We need a doubler for the belly of a small quadcopter, 12,000 a year. It lies under the 2.5 mm deck and helps it hold four arms that sit on top of the deck.

Measure from the centre of the aircraft, x toward the tail. Each arm has two M3 screws, which come up through your part: at (±33.5, ±9.5) and (±25.5, ±18.5). Their button heads, 5.7 mm across, bear on it, and the aircraft stands on them. A rotor pulls each arm up with as much as 22 N, 118 mm out from its screws.

Other button heads, 5.7 mm across and 1.65 mm high, hang under the deck at (±15.25, ±15.25) and (44.75, ±15.25). Stay clear of them, and don't let the aircraft rest on them. The deck has a six-sided window at its centre, 15.4 mm long and 12 mm wide. Use is outdoors and dry. Keep it light and cheap.

Each arm brings 22 N × 118 mm = 2.6 N·m to its two screws, so one flat plate ties all eight screws together. It is routed from 2.5 mm phenolic laminate, which is cheap and light. At that thickness the 1.65 mm heads under the deck stay 0.85 mm above its lower face, and the aircraft stands on the arm screws.

The outline spreads to about 45 mm round the arm screws and narrows to 21 mm between them. That leaves 1.9 mm beside the four central heads. The rear end stops at x = 39, 2.9 mm before the next pair. The holes are 3.2 mm, and the inside corners are rounded for the cutter.

The plate is closed under the deck's window. Repeating the window here would save only 0.5 g and leave 4.5 mm of plate on each side, the weakest place. I estimate that such a plate would become doubtful from about 19 N at one rotor, 3 N short of the 22 N asked. The deck keeps 16 mm beside its own window and is as thick as this plate, so together they have 16 + 21 = 37 mm of width there instead of 16 + 9 = 25 mm. That lifts the estimate to 19 N × 37 / 25 = 28 N. It is still an estimate, so the closed plate needs a proof load.

The part in OpenSCAD (millimetres):

```openscad
// Under plate.

$fn = 96;

PLATE = 2.5;
M3_CLEAR = 3.2;
ROOT_POST = [33.5, 9.5];
ROOT_BOLT = [25.5, 18.5];
UNDER_EDGE = [
    [-44, 13, 2], [-34, 15.5, 4], [-27, 22.8, 3], [-21.5, 21.3, 3], [-19.5, 10.5, 3],
    [19.5, 10.5, 3], [21.5, 21.3, 3], [27, 22.8, 3], [39, 11, 3]
];
eps = 0.01;

// The arc of radius r that rounds the corner at, between its neighbours.
function rounded(before, at, after, r) =
    let (
        a = at - before,
        b = after - at,
        heading = atan2(a.y, a.x),
        turn = atan2(a.x * b.y - a.y * b.x, a * b),
        side = sign(turn),
        start = at - a / norm(a) * r * tan(abs(turn) / 2),
        centre = start + side * r * [-sin(heading), cos(heading)],
        steps = ceil($fn * abs(turn) / 360)
    )
    [for (i = [0 : steps])
        let (h = heading + turn * i / steps)
        centre + side * r * [sin(h), -cos(h)]];

function xy(corner) = [corner.x, corner.y];

// A face through the corners [x, y, radius], each rounded by its radius.
module outline(corners) {
    n = len(corners);
    polygon([
        for (k = [0 : n - 1])
            each rounded(xy(corners[(k + n - 1) % n]), xy(corners[k]),
                         xy(corners[(k + 1) % n]), corners[k][2])
    ]);
}

function other_side(corners) =
    [for (k = [len(corners) - 1 : -1 : 0]) [corners[k].x, -corners[k].y, corners[k][2]]];

function both_sides(half) = concat(half, other_side(half));

module four(at) {
    for (x = [-at.x, at.x], y = [-at.y, at.y])
        translate([x, y, 0])
            children();
}

difference() {
    linear_extrude(PLATE)
        outline(both_sides(UNDER_EDGE));  // closed under the deck's window, for strength
    for (at = [ROOT_POST, ROOT_BOLT])
        four(at)
            translate([0, 0, -eps])
                cylinder(d = M3_CLEAR, h = PLATE + 2 * eps);
}
```
